Four of these hang a 0.35 kg camera under a drone and keep rotor vibration, 80 Hz in hover, out of the picture. Aim at a natural frequency near 20 Hz. That makes 80,000 pieces a year, for dry outdoor use.

Take z from the top of the lower plate, which carries the camera. That plate is 2 thick, the upper one lies from z = 24.8 to 27, and each has a 10.7 mm hole on the common axis. The part must stay in both holes by itself.

A safety pin runs down the axis. Its 8.9 mm plug fills the part's upper end from z = 24.8 to 29, under a 12.6 mm head. Below, its shank is at most 5.5 mm thick and must hang free. A 12 mm washer on it at z = -6 catches the part's lower end after the camera has sunk 2 mm. A cover's walls stand 9 mm from the axis. Each plate also has a rim, 6.8 mm from the axis, which runs down from the lower plate and up from the upper one.

For 20 Hz, four dampers under 0.35 kg need about 0.35 x (2π x 20)² / 4 = 1,400 N/m each. A solid plug of this size would be far stiffer. This is a hollow barrel with walls 1 mm thick, 15 mm across, between necks of 10.7 mm. The two shoulders between barrel and necks bend, and that gives the softness. The rate has to be tested.

Silicone is soft and stretches far. It is moulded round a core 13 mm thick, which then has to leave through the 8.7 mm neck, a stretch of about one half.

Each neck has a groove as wide as its plate between two lips of 12.8 mm. The outer lips taper, so they can be pushed through the holes. The pin's plug fills the upper neck and keeps its lips from folding inward. The lower end stops at z = -4, which leaves the 2 mm of travel.

The part in FreeCAD (millimetres):

```python
"""Damper. A thin barrel, whose two shoulders flex: the camera swings on four of them at about 20 Hz."""

import math
import FreeCAD as App
import Part
from FreeCAD import Vector

SEAM_Z = 228
BELLY_Z = -48
BELLY = SEAM_Z + BELLY_Z
MOUNT_Z = -9.7
DAMPER_D = 15
DAMPER_NECK = 10.7
DAMPER_WALL = 1
DAMPER_LIP = 2
BASE_Z = 145.5
DAMPER_H = BELLY + MOUNT_Z - BASE_Z


def outline(points):
    """A polygon; a third number on a point rounds the corner."""
    corners = [Vector(p[0], 0, p[1]) for p in points]
    starts, ends, arcs = [], [], []
    for i, p in enumerate(points):
        corner = corners[i]
        start = end = corner
        if len(p) > 2:
            radius = p[2]
            back = (corners[i - 1] - corner).normalize()
            ahead = (corners[(i + 1) % len(corners)] - corner).normalize()
            half = back.getAngle(ahead) / 2
            inward = (back + ahead).normalize()
            start = corner + back * (radius / math.tan(half))
            end = corner + ahead * (radius / math.tan(half))
            middle = corner + inward * (radius / math.sin(half) - radius)
            arcs.append((i, Part.Arc(start, middle, end).toShape()))
        starts.append(start)
        ends.append(end)
    arcs = dict(arcs)
    edges = []
    for i in range(len(points)):
        if i in arcs:
            edges.append(arcs[i])
        edges.append(Part.LineSegment(ends[i], starts[(i + 1) % len(points)]).toShape())
    return Part.Face(Part.Wire(edges))


def turned(profile):
    """Revolves a profile of (radius, height) points about the Z axis."""
    return outline(profile).revolve(Vector(0, 0, 0), Vector(0, 0, 1), 360)


DAMPER_ENDS = (-2 - DAMPER_LIP, DAMPER_H + 2.2 + DAMPER_LIP)
DAMPER_BORE = DAMPER_NECK - 2 * DAMPER_WALL


def damper_bore():
    r, neck, h, (low, high) = DAMPER_D / 2 - DAMPER_WALL, DAMPER_BORE / 2, DAMPER_H, DAMPER_ENDS
    return turned([(0, low), (neck, low), (neck, 3.2, 0.8), (r, 3.5, 0.5), (r, h - 4.5, 0.5), (neck, h - 4.2, 0.8), (neck, high), (0, high)])


r, neck, lip, h, (low, high) = DAMPER_D / 2, DAMPER_NECK / 2, 6.4, DAMPER_H, DAMPER_ENDS
damper = turned([(0, low), (neck, low), (lip, -3), (lip, -2), (neck, -2), (neck, 0), (lip, 0), (lip, 1), (neck, 1.2), (neck, 2.2), (r, 2.5, 1.2), (r, h - 3.5, 1.2), (neck, h - 3.2),
                 (neck, h - 1.2), (lip, h - 1), (lip, h), (neck, h), (neck, h + 2.2), (lip, h + 2.2), (lip, h + 3.2), (neck, high), (0, high)])
damper = damper.cut(damper_bore())

result = damper
Part.show(result)
```
